In a robot's front steering knuckle, this piece joins the wheel's spindle to the two ears that hold the kingpin, and it carries the brake caliper. From the wheel's axis, the ears, 12 mm thick and 60 wide, lie from 38 to 50 mm below and from 88 to 100 above; they are welded on from inboard, and the spindle has a 36 mm spigot with a 48 mm flange outboard. The caliper's two M10 bolts are 78 mm to one side of the axis, 35 above and 35 below, and its 30 mm round parking drive pokes through at 80 mm. The tyre's middle is 40 mm outboard of the mounting face, with 4.55 kN on it standing and three times that in a bump. Left and right knuckles are mirror images; 300 a year.

Everything meets this piece square to the wheel's axis, so a flat plate is enough: 15 mm S355, laser cut, which also welds well. Being flat, it can be turned over, and one piece serves both sides.

At 3 g the wheel pushes up with 13.7 kN, 47.5 mm from the plate's middle, which makes 650 N m. Up to two thirds of that goes to the upper ear. Across 76 x 15 mm, with the spindle welded in, this gives about 155 MPa.

The plate runs from 62 mm below the axis to 108 above, and 38 to each side. That leaves 8 mm or more along the ears' edges for their welds, and 5.5 at the tightest rounded corner. A 36.2 mm hole centres the spindle's spigot.

One side reaches out to 93 mm for the caliper. A notch 32 mm wide, open to the edge, clears the parking drive by 1 mm and leaves 13.5 mm of metal to each 11 mm bolt hole. Those two holes are drilled for accuracy.

CAD program (build123d, mm):

```python
"""Upright. The wheel's axis is z, and y points up; UPRIGHT_Z gives heights along y."""

from build123d import *

def grid(xs, ys, z=0):
    return [(x, y, z) for x in xs for y in ys]


def pair(half, middle=0):
    return middle - half, middle + half


Z = Vector(0, 0, 1)
ON_BASE = (Align.CENTER, Align.CENTER, Align.MIN)
CLEAR = {3: 3.4, 4: 4.5, 5: 5.5, 6: 6.6, 8: 9, 10: 11, 12: 13}  # clearance holes
CALIPER_HOLES = grid([-78], pair(35))
LATCH_MOTOR_X = -80
LATCH_MOTOR_D = 30
UPRIGHT_T = 15
UPRIGHT_W = 76
UPRIGHT_Z = (-62, 108)
SPINDLE_SPIGOT = 36


def at(point, up=Z, along=None):
    """A place with its z axis along up and its x axis along along."""
    return Location(Plane(point, x_dir=along, z_dir=up))


def holes(d, starts, way, depth, mode=Mode.SUBTRACT):
    """Round holes in the part that is being built."""
    with Locations(*[at(start, way) for start in starts]):
        Cylinder(d / 2, depth, align=ON_BASE, mode=mode)


def outline(corners, plane=Plane.XY):
    """A sketch through corners (x, y) or (x, y, radius)."""
    with BuildSketch(plane) as sketch:
        Polygon(*[corner[:2] for corner in corners], align=None)
        for x, y, *radius in corners:
            if radius:
                fillet(sketch.vertices().sort_by_distance((x, y, 0))[0], radius[0])
    return sketch.sketch


def caliper_plate(half_width, low, high):
    """The outline of a plate that carries a caliper on its -x side."""
    x, y = CALIPER_HOLES[0][0] - 15, CALIPER_HOLES[1][1] + 15
    return outline([(half_width, low, 14), (half_width, high, 14), (-half_width, high, 30), (x, y, 14), (x, -y, 14), (-half_width, low, 30)])


with BuildPart() as upright:
    extrude(caliper_plate(UPRIGHT_W / 2, *UPRIGHT_Z), UPRIGHT_T, -Z)
    with BuildSketch():
        with Locations((LATCH_MOTOR_X - LATCH_MOTOR_D / 2, 0)):
            SlotCenterToCenter(LATCH_MOTOR_D, LATCH_MOTOR_D + 2)  # for the caliper's parking drive
    extrude(amount=-UPRIGHT_T, mode=Mode.SUBTRACT)
    holes(SPINDLE_SPIGOT + 0.2, [(0, 0, 0)], -Z, UPRIGHT_T)
    holes(CLEAR[10], CALIPER_HOLES, -Z, UPRIGHT_T)

result = upright.part
```
